- Keeps chips, dust and dropped screws off the rails and screw of a linear slide. It is held only at its ends, between two plates 550 apart.
- Datum: the slide's underside and centre line (y across, z up).
- Motor-end plate: two 4 mm pins with tapered noses at y ±56, z 59, standing out 10.
- Far plate: clearance holes for M4 at the same two places.
- The carriage runs underneath for the full stroke. Its middle reaches z 62.5 within y ±46.5; outside y ±49.5 its top is at z 53.
- The carriage's two wings rise outside the cover, with inner faces at y ±75.5.
- Flat load plates pass overhead at z 70.
- It carries no load but its own weight and what falls on it.
- 600 a year.

A long roof of one section, held only at its ends, suits an extrusion in 6063-T6. The wall is 2.2 mm, and 1.8 mm at the small step beside the flat top. Lips along both edges stiffen it and hang to z 54.5, 1.5 mm above the carriage.

The outside is 147 mm wide, which leaves 2 mm to each wing. The flat top at z 66.5 stays 3.5 mm under the load plates, and its underside clears the carriage's middle by at least 1.5 mm. The shoulders slope outward, so dirt tends to slide off outside the rails.

Two ports run along the section at the pins' places. Their 3.3 mm bore is the core size for M4, so the far ends are simply tapped. The motor ends are reamed to 4.03 mm, with a 1 mm lead-in that helps the tapered pins find them. A 1.8 mm slit keeps each port open, so the die needs no core. At 549.8 mm long, it fits between the plates with 0.2 mm to spare.

The part in CadQuery (millimetres):

```python
"""Cover."""

import math
import cadquery as cq

REAM_STOCK, REAM_ROOM = 0.2, 0.5  # the drill before a reamer is so much smaller, and goes so much deeper
SLIP = 0.03
SMALL_PIN_D = 4
PIN_SET = 6
BASE_L = 550
ROOF_Z, ROOF_HALF, EAVE_Z = 66.5, 73.5, 61
LEDGE_Y, LEDGE_Z, FLAT_HALF = 48.5, 65.8, 44
ROOF = [(ROOF_HALF, EAVE_Z, 2), (LEDGE_Y, LEDGE_Z, 3), (FLAT_HALF + 1.2, LEDGE_Z, 3.5), (FLAT_HALF, ROOF_Z, 1)]
CORNER_TAP = (4, 12, 4.6)  # thread, its depth, diameter of the lead-in
COVER_GAP, COVER_WALL, LIP_Z = 0.2, 2.2, 54.5
COVER_L = BASE_L - COVER_GAP
PORT_Y, PORT_Z, PORT_D, PORT_SLIT, PORT_RIB = 56, 59, 3.3, 1.8, 7.4  # screw ports under the shoulders
PORT_PIN = (SMALL_PIN_D + SLIP, PIN_SET + 1, 1)  # diameter, depth, lead-in


def pair(y, z):
    """Two places on an end face, left and right."""
    return [(y, z), (-y, z)]


def mirrored(half):
    return half + [(-y, *rest) for y, *rest in reversed(half)]


PORTS = pair(PORT_Y, PORT_Z)


def outline(corners):
    """A sketch from corners (x, y, radius)."""
    points = [c[:2] for c in corners]
    sketch = cq.Sketch().polygon(points + points[:1])
    for radius in sorted({c[2] for c in corners}):
        spots = [c[:2] for c in corners if c[2] == radius]
        sketch = (
            sketch.reset()
            .vertices()
            .filter(lambda v: any(math.dist(v.toTuple()[:2], s) < 1e-4 for s in spots))
            .fillet(radius)
        )
    return sketch.reset()


def turned(x, place, profile):
    """A solid of revolution about the axis of a port, from points (distance along x, radius)."""
    return cq.Workplane("XY", origin=(x, *place)).polyline(profile).close().revolve(360, (0, 0, 0), (1, 0, 0))


def cover_section():
    slope = (LEDGE_Z - EAVE_Z) / (ROOF_HALF - LEDGE_Y)
    inside = lambda y: EAVE_Z - COVER_WALL + slope * (ROOF_HALF - y)
    lip, outer, inner, low = ROOF_HALF - COVER_WALL, PORT_Y + PORT_RIB / 2, PORT_Y - PORT_RIB / 2, PORT_Z - PORT_RIB / 2
    rib = [(inner, inside(inner), 1), (inner, low, 2.5), (outer, low, 2.5), (outer, inside(outer), 1)]
    half = [(FLAT_HALF, ROOF_Z - COVER_WALL, 3), *rib, (lip, inside(lip), 1), (lip, LIP_Z, 0.8), (ROOF_HALF, LIP_Z, 0.8), *ROOF]
    return (
        outline(mirrored(half))
        .push(PORTS)
        .circle(PORT_D / 2, mode="s")
        .reset()
        .push(pair(PORT_Y, PORT_Z - PORT_RIB / 2))
        .rect(PORT_SLIT, PORT_RIB, mode="s")
        .reset()
    )


pin_d, pin_depth, lead_in = PORT_PIN
core_r = round(pin_d - REAM_STOCK, 1) / 2
core_depth = pin_depth + REAM_ROOM
pin_hole = [
    (0, 0),
    (0, pin_d / 2 + lead_in),
    (lead_in, pin_d / 2),
    (pin_depth, pin_d / 2),
    (pin_depth, core_r),
    (core_depth, core_r),
    (core_depth + core_r / math.tan(math.radians(59)), 0),
]

# the port itself is the core hole of the thread
tap_d, tap_depth, tap_mouth = CORNER_TAP
tap_hole = [
    (0, 0),
    (0, tap_mouth / 2),
    ((tap_d - tap_mouth) / 2, tap_d / 2),
    (-tap_depth, tap_d / 2),
    (-tap_depth, 0),
]

cover = cq.Workplane("YZ").placeSketch(cover_section()).extrude(COVER_L)
for port in PORTS:
    cover = cover.cut(turned(0, port, pin_hole)).cut(turned(COVER_L, port, tap_hole))

result = cover
```
